Design the fixed raceway for one side of a short-stroke slide. All sizes run from the rollers' centre line.

Crossed rollers, 4.5 mm in diameter and 4.4 long, alternate at 45 degrees. Over the travel their centres lie 6 to 227 mm from the housing's front end. The slide's edge lies 0.6 mm to the other side of the line. The housing gives a seat 5.5 mm below the line, a shoulder 11.9 mm behind it, and M3 threads 7.9 mm behind it: twelve at a pitch of 20, the first 7.5 mm from the front. Nothing may stand more than 5.5 mm above the line, as tooling passes over. A toothed strip 1.5 mm wide is glued in along the raceway, its back 4.62 mm behind the line.

The largest load is 2.5 kN downward, spread over 13 rollers; when the slide tilts, a front roller takes about 300 N. Greased, unsealed, 5 to 55 °C. We need 800 a year.

Spread evenly, the load puts 2,500 / 13 / 0.707 = 272 N on a roller, so the tilted slide's 300 N decides. On about 2.5 mm of flank it makes roughly 1,400 MPa. That calls for a hardened, ground raceway, so the rail is 100Cr6, milled with grinding stock.

The section is 11.3 x 11 mm and fills the corner between seat and shoulder, 1.2 mm clear of the slide. A 90 degree groove takes both roller directions. At its root a slot 1.6 mm wide, with its floor 4.65 mm behind the line, holds the toothed strip and 0.03 mm of glue. The slot's floor is ground with the raceway, since it sets the tooth mesh.

Only 1.45 mm of steel stands between that floor and the 3.6 mm screw holes. I therefore induction harden the raceway alone and leave the body soft, which also lets it be straightened before grinding. Counterbores 3 mm deep bring the M3 heads flush. At 235 mm the rail outruns the last roller's centre by 8 mm.

CAD program (FreeCAD, mm):

```python
"""Rail. About the middle of the rollers' line, with its back toward +y."""

import FreeCAD as App
import Part
from FreeCAD import Vector
from math import sqrt

HEIGHT = 67.5
SHOULDER_Y = 33.5
SEAT_Z = 56.5
SLIDE_W = 42
EDGE = 0.4
ROLLER_D = 4.5
ROLLER_Z = 62
GUIDE_GAP = 1.2
ROLLER_Y = SLIDE_W / 2 + GUIDE_GAP / 2
ROOT_W, ROOT_DEPTH = 1.6, 4.65  # the slot at each raceway's root, from the rollers' line; its floor is ground with the raceway
RAIL_L, RAIL_H, RAIL_BACK, RAIL_SCREW_Y = 235, HEIGHT - SEAT_Z, SHOULDER_Y - ROLLER_Y, 29.5
RAIL_SCREW_XS = [7.5 + 20 * k for k in range(12)]
# d to depth; seat is a counterbore (diameter, depth), lead the chamfer at its mouth
RAIL_BORE = dict(d=3.6, depth=RAIL_H, seat=(6.2, 3), lead=0.15)
RAIL_BORES = [Vector(x - RAIL_L / 2, RAIL_SCREW_Y - ROLLER_Y, HEIGHT - ROLLER_Z) for x in RAIL_SCREW_XS]


def drilled(points, d, depth, seat, lead):
    """A hole of the given size, into -z of each location."""
    mouth = seat[0] / 2
    outline = [
        (0, 0),
        (mouth + lead, 0),
        (mouth, -lead),
        (mouth, -seat[1]),
        (d / 2, -seat[1]),
        (d / 2, -depth),
        (0, -depth),
        (0, 0),
    ]
    profile = Part.Face(Part.makePolygon([Vector(r, 0, z) for r, z in outline]))
    hole = profile.revolve(Vector(0, 0, 0), Vector(0, 0, 1), 360)
    return [hole.translated(point) for point in points]


def bar(outline):
    """A closed (y, z) outline, extruded over the rail's length."""
    points = [Vector(-RAIL_L / 2, y, z) for y, z in outline]
    return Part.Face(Part.makePolygon(points + points[:1])).extrude(Vector(RAIL_L, 0, 0))


def raceway_section():
    """The greased room between two raceways, about the rollers' line: a square on its corner, with a slot at each root."""
    corner = ROLLER_D / sqrt(2)
    w = ROOT_W / 2
    return [
        (ROOT_DEPTH, -w),
        (ROOT_DEPTH, w),
        (corner - w, w),
        (0, corner),
        (w - corner, w),
        (-ROOT_DEPTH, w),
        (-ROOT_DEPTH, -w),
        (w - corner, -w),
        (0, -corner),
        (corner - w, -w),
    ]


front = GUIDE_GAP / 2
bottom = SEAT_Z - ROLLER_Z
top = bottom + RAIL_H
section = [
    (front + EDGE, bottom),
    (RAIL_BACK - EDGE, bottom),
    (RAIL_BACK, bottom + EDGE),
    (RAIL_BACK, top),
    (front, top),
    (front, bottom + EDGE),
]

rail = bar(section).cut(bar(raceway_section()))
rail = rail.cut(drilled(RAIL_BORES, **RAIL_BORE))

result = rail
Part.show(result)
```
